Staff slide a 3.4 kg battery pack, 140 mm wide, 146 mm long and 72 mm high, into a service robot from behind, and this part carries and guides it. The pack's upright corners are rounded to 5 mm and its lower edges to 4 mm. This part lies on a steel plate 216 mm wide and 192 mm long with a 110 mm square opening in its middle, the pack centred over it. Measured from that centre, two M5 threads in the plate lie 88 mm ahead and 14 mm to each side; a separate stop bracket stands on this part there and shares the screws. Upright tubes limit the width to 75.5 mm on each side. The pack is held down and back by other parts. Indoors; 150 a year.

The pack needs a floor over the opening and something to keep it straight as it goes in blind. I fold both from one piece of 1.5 mm S235, laser cut with two bends and zinc plated, so that sliding packs don't scrape off paint.

The inside is 140.8 mm wide: 0.4 mm of play on each side lets the pack run freely without wandering. Outside it measures 143.8 mm, which leaves 3.6 mm to each upright.

The sides are 20 mm high. That guides the lower part of the pack and leaves the rest of it open to the parts that hold it.

The floor is 192 mm long, as long as the plate below, so it bears on the plate's rim ahead of and behind the opening. Two 5.5 mm holes at the front take the shared screws. The rear end is open, without a lip to lift the pack over.

The part in FreeCAD (millimetres):

```python
"""Battery tray."""

import FreeCAD as App
import Part
from FreeCAD import Vector

CLEAR = {3: 3.4, 4: 4.5, 5: 5.5, 6: 6.6, 8: 9}  # clearance holes; a hole of the thread's own size is tapped
BATTERY = (140, 146, 72)
TRAY_T, TRAY_H, TRAY_PLAY = 1.5, 20, 0.4
TRAY_SCREWS = [(x, -88) for x in (14, -14)]


def rounded(x, end, z, height, radius):
    """A box from -x to x and -end to end, standing on z, with its two lower long edges rounded."""
    box = Part.makeBox(2 * x, 2 * end, height, Vector(-x, -end, z))
    edges = [e for e in box.Edges
             if abs(e.CenterOfMass.z - z) < 1e-4 and abs(abs(e.CenterOfMass.x) - x) < 1e-4]
    return box.makeFillet(radius, edges)


x, end = BATTERY[0] / 2 + TRAY_PLAY + TRAY_T, 8 - TRAY_SCREWS[0][1]
tray = rounded(x, end, 0, TRAY_H, 2 * TRAY_T)
tray = tray.cut(rounded(x - TRAY_T, end, TRAY_T, TRAY_H, TRAY_T))
for sx, sy in TRAY_SCREWS:
    tray = tray.cut(Part.makeCylinder(CLEAR[5] / 2, TRAY_T + 2, Vector(sx, sy, -1)))

result = tray
Part.show(result)
```
